Inside a toy's clockwork, this piece parts spring from gears and carries an upright crank. Datum: winding shaft's axis at the crank's axis; x rearward, y up, z along the shaft, in mm.
- Spring case ends at z −2.7, gear case at −1.8. The gear case's outline is 6.7 round the line from x −8.7 to 0. Its wall, 0.8 thick, has a notch above the crank, 5.1 wide and open from z −1.8 to 2.55.
- Case pins, 1.2: (4.9, −4.8), (−4.3, 5.4), (−13.6, 4.7).
- Shaft journal: 2.1, at the datum.
- Gear journals, 1.0: (−6.32, −1.69), (−11.02, −1.12), (−10.36, 2.67), (−7.00, 3.20).
- The crank, along y, drops in from above: foot 1.2 below y 3.05, pinion y 3.1 to 5.1, journal 3.3 up to y 6.8.
- The main gear turns about the shaft: hub radius 1.85; face teeth at radius 4 to 4.75 from z 1.0; rim radius 5.6 from z 1.7.
- Crank side load is about 3 N.
- The shaft is steel and the last gear journal zinc; the other gear journals and the crank are acetal.
- 100,000 a year; greased.

The space between the cases sets a plate 0.9 mm thick. I mould it in acetal, which runs well against the steel and zinc journals. Against the acetal ones it wears faster, and relies on the grease and the light load. Every bearing has 0.1 mm of play and a lead-in, so the gears can be stood in it during assembly.

The crank's two bearings stand on the same piece, because alignment between separate pieces would depend on their fits. The foot's lug fills y 2.1 to 3.05, between the gear's hub and its face teeth. The upper lug lies at y 5.9 to 6.7, 0.3 mm outside the gear's rim. A stepped slide cores both holes in one line, 1.3 mm below and 3.4 mm above, and the wide upper hole lets the pinion drop through.

The upper lug is 5 mm wide, which leaves 0.8 mm either side of its hole. The lower is 2.8 mm wide and leaves 0.75 mm. At 3 N these walls are lightly loaded. Lobes round the three case pins complete the outline.

The model, in CadQuery:

```python
"""Partition."""

from math import atan2, cos, degrees, radians, sin
import cadquery as cq

PLAY = 0.1
BEARING_PLAY = 0.1
LEAD_IN = 0.2
CASE_R = 6.7
CASE_FRONT = -8.7
GEAR_ROOM_R = 5.9
PARTITION_FROM = -2.7
PARTITION_TO = -1.8
CASE_PINS, CASE_PIN_D, CASE_EAR_R = [(4.9, -4.8), (-4.3, 5.4), (-13.6, 4.7)], 1.2, 1.35
SHAFT_JOURNAL_D = 2.1
MODULE = 0.3
PINION_TEETH = 8
CLOSER = 0.06
MAIN_TEETH = 36
FIRST_TEETH = 24
SECOND_TEETH = 18
TRAIN_ANGLES = (195, 173, 80)  # from each axis to the next
JOURNAL_D = 1
PALLET_DISTANCE = 3.4
PALLET_ANGLE = 9
LUG_W, FOOT_LUG_W, FOOT_LUG = 5, 2.8, (2.1, 3.05)  # bearings of the crank
CRANK_JOURNAL_D = 3.3
CRANK_FOOT_D = 1.2


def polar(r, angle, about=(0, 0)):
    return about[0] + r * cos(radians(angle)), about[1] + r * sin(radians(angle))


def centres(a, b):
    """The holes lie a little close, as the teeth push the wheels apart through their play."""
    return MODULE * (a + b) / 2 - CLOSER


FIRST_AT = polar(centres(MAIN_TEETH, PINION_TEETH), TRAIN_ANGLES[0])
SECOND_AT = polar(centres(FIRST_TEETH, PINION_TEETH), TRAIN_ANGLES[1], FIRST_AT)
STAR_AT = polar(centres(SECOND_TEETH, PINION_TEETH), TRAIN_ANGLES[2], SECOND_AT)
PALLET_AT = polar(PALLET_DISTANCE, PALLET_ANGLE, STAR_AT)


def bore(body, mouth, d, spots=((0, 0),), depth=None, lead=LEAD_IN):
    """Holes with a lead-in at their mouth."""
    d += BEARING_PLAY
    return body.copyWorkplane(mouth).pushPoints(list(spots)).cskHole(d, d + 2 * lead, 90, depth)


TRAIN = [FIRST_AT, SECOND_AT, STAR_AT, PALLET_AT]

THICKNESS = PARTITION_TO - PARTITION_FROM

part = (
    cq.Workplane("XY", origin=(0, 0, PARTITION_FROM))
    .center(CASE_FRONT / 2, 0)
    .slot2D(2 * CASE_R - CASE_FRONT, 2 * CASE_R)
    .extrude(THICKNESS)
)

# A lobe round each pin, run into the case.
for x, y in CASE_PINS:
    angle = degrees(atan2(y, x - min(max(x, CASE_FRONT), 0)))
    ear = (
        cq.Workplane("XY", origin=(0, 0, PARTITION_FROM))
        .center(*polar(-0.1, angle, (x, y)))
        .slot2D(0.2 + 2 * CASE_EAR_R, 2 * CASE_EAR_R, angle)
        .extrude(THICKNESS)
    )
    part = part.union(ear)

for w, low, high in ((FOOT_LUG_W, *FOOT_LUG), (LUG_W, GEAR_ROOM_R, CASE_R)):
    lug = cq.Workplane("XY", origin=(0, low, PARTITION_FROM)).box(
        w, high - low, w / 2 - PARTITION_FROM, centered=(True, False, False)
    )
    part = part.union(lug)

top = cq.Workplane("XY", origin=(0, 0, PARTITION_TO))
part = bore(part, top, JOURNAL_D, TRAIN)
part = bore(part, top, CASE_PIN_D, CASE_PINS)
part = bore(part, cq.Workplane("YX", origin=(0, 0, PARTITION_FROM)), SHAFT_JOURNAL_D, depth=THICKNESS)

# crank bearings
part = bore(
    part, cq.Workplane("ZX", origin=(0, FOOT_LUG[1], 0)), CRANK_FOOT_D, depth=FOOT_LUG[1] - FOOT_LUG[0], lead=PLAY
)
part = bore(
    part, cq.Workplane("ZX", origin=(0, CASE_R, 0)), CRANK_JOURNAL_D, depth=CASE_R - FOOT_LUG[1], lead=PLAY
)

result = part
```
